In a toy's greased gearbox, this compound gear takes the drive from an idler and passes it on more slowly. Heights are from the case's outer floor.
- It turns freely on a fixed 2 mm steel pin, between bosses at 3.4 and 10.7 mm.
- Input: an idler with 16 teeth, module 0.5, 20°, no profile shift, 12.405 mm away, at 3.6 to 6.8 mm. Reduction 2.125:1.
- Output: a wheel with 40 teeth, module 0.5, shifted by -0.25, 12.53 mm away, at 7.5 to 10.5 mm. Reduction 4:1.
- That wheel's own pinion, 6.25 mm across its tips, reaches down to 3.6 mm and must be cleared.
- Speed 2,400 rpm; torque 6 mN m at most, when the toy is held.
- Two in each toy, 200,000 a year.

The two ratios set the teeth: 34 for the idler, 10 for the next wheel. Acetal runs well on a steel pin with a little grease, and one moulding keeps both rows in line.

The small row is shifted by +0.25, which thickens its roots and matches the -0.25 of its partner. It carries 6 mN m / 2.5 mm = 2.4 N. Over a 3 mm face, with a form factor of 0.3, that is about 5 MPa, which acetal bears easily.

The large row is 17.85 mm across its tips and passes the neighbouring pinion with 0.5 mm to spare. I core it from its lower face to a web of 1.6 mm, with a rim of 1.45 mm under the teeth. Such even walls shrink evenly, so the wheel stays round.

The bore is 2.05 mm and runs the full 6.9 mm, which steadies the gear on its pin. The bosses leave it 0.4 mm of end play.

CAD program (build123d, mm):

```python
"""First gear."""

from functools import cache
from math import acos, cos, degrees, pi, radians, sin, tan
from build123d import *

BOTH = (1, -1)
MODULE = 0.5
SHIFT = 0.25
PINION_FORM, WHEEL_FORM = (1, 0.04), (1.1, 0.08)  # addendum in modules, and how much the teeth are thinned
FIRST_TEETH = 34
STEP_TEETH = 10
CASE_H = 14.2
LOW_ROW, HIGH_ROW = (3.6, 6.8), (7.5, 10.5)
GEAR_SPAN = LOW_ROW[0], HIGH_ROW[1]
PIN_D = 2
PIN_PLAY = 0.05


def polar(r, angle, about=(0, 0)):
    return about[0] + r * cos(radians(angle)), about[1] + r * sin(radians(angle))


def sign(value):
    return 1 if value > 0 else -1


def circle(r, at=(0, 0)):
    with BuildSketch() as sketch:
        with Locations(at):
            Circle(r)
    return sketch.sketch


def merged(*shapes, less=()):
    with BuildSketch() as sketch:
        add(list(shapes))
        if less:
            add(list(less), mode=Mode.SUBTRACT)
    return sketch.sketch


def prism(shape, z0, z1, plane=Plane.XY):
    with BuildPart() as body:
        extrude(plane.offset(z0) * shape, amount=abs(z1 - z0), dir=plane.z_dir * sign(z1 - z0))
    return body.part


def rod(at, z0, z1, d):
    return Solid.make_cylinder(d / 2, abs(z1 - z0), Plane((*at, min(z0, z1))))


@cache
def teeth(count, shift, phase=0):
    """Involute teeth of 20 degrees; phase is in pitches from +x."""
    pressure, pitch, (addendum, thinning) = radians(20), MODULE * count / 2, PINION_FORM if shift > 0 else WHEEL_FORM
    base, tip, root = pitch * cos(pressure), pitch + MODULE * (addendum + shift), pitch - MODULE * (1.25 - shift)
    half = (MODULE * (pi / 2 + 2 * shift * tan(pressure)) - thinning) / (2 * pitch) + tan(pressure) - pressure
    start = max(base, root)
    flank = [(r, degrees(half - tan(acos(base / r)) + acos(base / r))) for r in (start, (start + tip) / 2, tip)]
    with BuildSketch() as wheel:
        with BuildLine():
            for k in range(count):
                mid, step = (k + phase) * 360 / count, 360 / count
                for way in BOTH:
                    ThreePointArc(*[polar(r, mid + way * a) for r, a in flank])
                    if start > root:
                        Line(polar(root, mid + way * flank[0][1]), polar(start, mid + way * flank[0][1]))
                Line(polar(tip, mid - flank[2][1]), polar(tip, mid + flank[2][1]))
                Line(polar(root, mid + flank[0][1]), polar(root, mid + step - flank[0][1]))
        make_face()
    return wheel.sketch


def gear_wheel(count, row, recess, phase=0.5, hub=4.6):
    """A wheel, cored to a web from one face."""
    with BuildPart() as wheel:
        add(prism(teeth(count, -SHIFT, phase), *row))
        add(prism(merged(circle(MODULE * count / 2 - 2.2), less=[circle(hub / 2)]), row[recess], sum(row) / 2), mode=Mode.SUBTRACT)
    return wheel.part


with BuildPart() as gear:
    add([gear_wheel(FIRST_TEETH, LOW_ROW, 0, 0), prism(teeth(STEP_TEETH, SHIFT), LOW_ROW[1], GEAR_SPAN[1])])
    add(rod((0, 0), 0, CASE_H, PIN_D + PIN_PLAY), mode=Mode.SUBTRACT)

result = gear.part
```
